The sheet steel skin of a robot's base slides on horizontally and is then screwed to the base plate and to the deck above it. This part makes each of those joints: 11 a robot, 2,200 a year.

It is fixed to the skin's inner face for good, before painting. Datum is the M6 screw's axis, which is 10.8 from that face. The part lies flat on the base plate, or flat under the deck, and the screw comes from the plate's or deck's far side, where only the head can be reached. On four of the eleven, a 2 thick rib stands on the part, 13 to 15 to one side of the screw.

The skin may arrive a few millimetres high or low, and the part's inner end meets the plate's edge first. It carries under 1 kg and the screw's clamping force.

Nobody can hold a nut inside a closed skin, so the thread has to come with the part. It is a clinch nut in an 8.7 hole, pressed in before welding. S235 sheet 3 thick holds it, welds to the skin and is painted along with it.

The flat is 27 long and runs from the skin to 16 past the screw. Its width of 30 gives the rib a seat at one edge, clear of the nut.

The inner end is bent 20 degrees away from the plate over a length of 16. That lifts the tip by 5.5, so a skin that arrives low still rides onto the plate instead of butting against its edge. Corners of R6 at the tip keep it from catching sideways. The blank is laser cut, bent once, drilled and tumbled.

The part in build123d (millimetres):

```python
"""Shell lug."""

import math
from build123d import *

SHELL_T = 1.2  # thickness of the skin
CLINCH_HOLE = {4: 5.4, 6: 8.7}
BASE_HALF = 250
LUG_X = 238
LUG_L, LUG_W, LUG_T, LUG_R = 27, 30, 3, 6
LUG_TIP, LUG_TIP_ANGLE = 16, 20  # a bent tip leads each lug onto the bottom plate or under the deck
SHELL_HALF = BASE_HALF - SHELL_T
LUG_REACH = SHELL_HALF - LUG_X  # from a lug's screw to its welded edge
LUG_BEND = LUG_REACH - LUG_L
LUG = [(LUG_BEND - LUG_TIP * math.cos(math.radians(LUG_TIP_ANGLE)), LUG_TIP * math.sin(math.radians(LUG_TIP_ANGLE))), (LUG_BEND, 0), (LUG_REACH, 0)]
UP = (Align.CENTER, Align.CENTER, Align.MIN)


def other_face(points, t):
    """Corners of a bent strip's other face, which lies t to the left."""
    ways = [(Vector(b) - Vector(a)).normalized() for a, b in zip(points, points[1:])]
    lefts = [Vector(-w.Y, w.X) for w in (ways[0], *ways, ways[-1])]
    return [Vector(p) + (a + b) * (t / (1 + a.dot(b))) for p, a, b in zip(points, lefts, lefts[1:])]


def bent(points, t, radius):
    """Section of a strip that is bent at each corner, with that radius inside."""
    near, far = [Vector(p) for p in points], other_face(points, t)
    with BuildSketch() as section:
        Polygon(*near, *far[::-1], align=None)
        for k in range(1, len(near) - 1):
            left = (near[k] - near[k - 1]).cross(near[k + 1] - near[k]).Z > 0
            for corner, r in zip((near[k], far[k]) if left else (far[k], near[k]), (radius + t, radius)):
                fillet(section.vertices().sort_by_distance(corner)[0], r)
    return section.sketch


section = bent(LUG, LUG_T, LUG_T)
with BuildPart() as lug:
    with BuildSketch(Plane.XZ):
        add(section)
    extrude(amount=LUG_W / 2, both=True)
    fillet(lug.edges().filter_by(lambda e: abs(e.length - LUG_T) < 1e-4).group_by(Axis.X)[0], LUG_R)
    Cylinder(CLINCH_HOLE[6] / 2, LUG_T, align=UP, mode=Mode.SUBTRACT)

result = lug.part
```
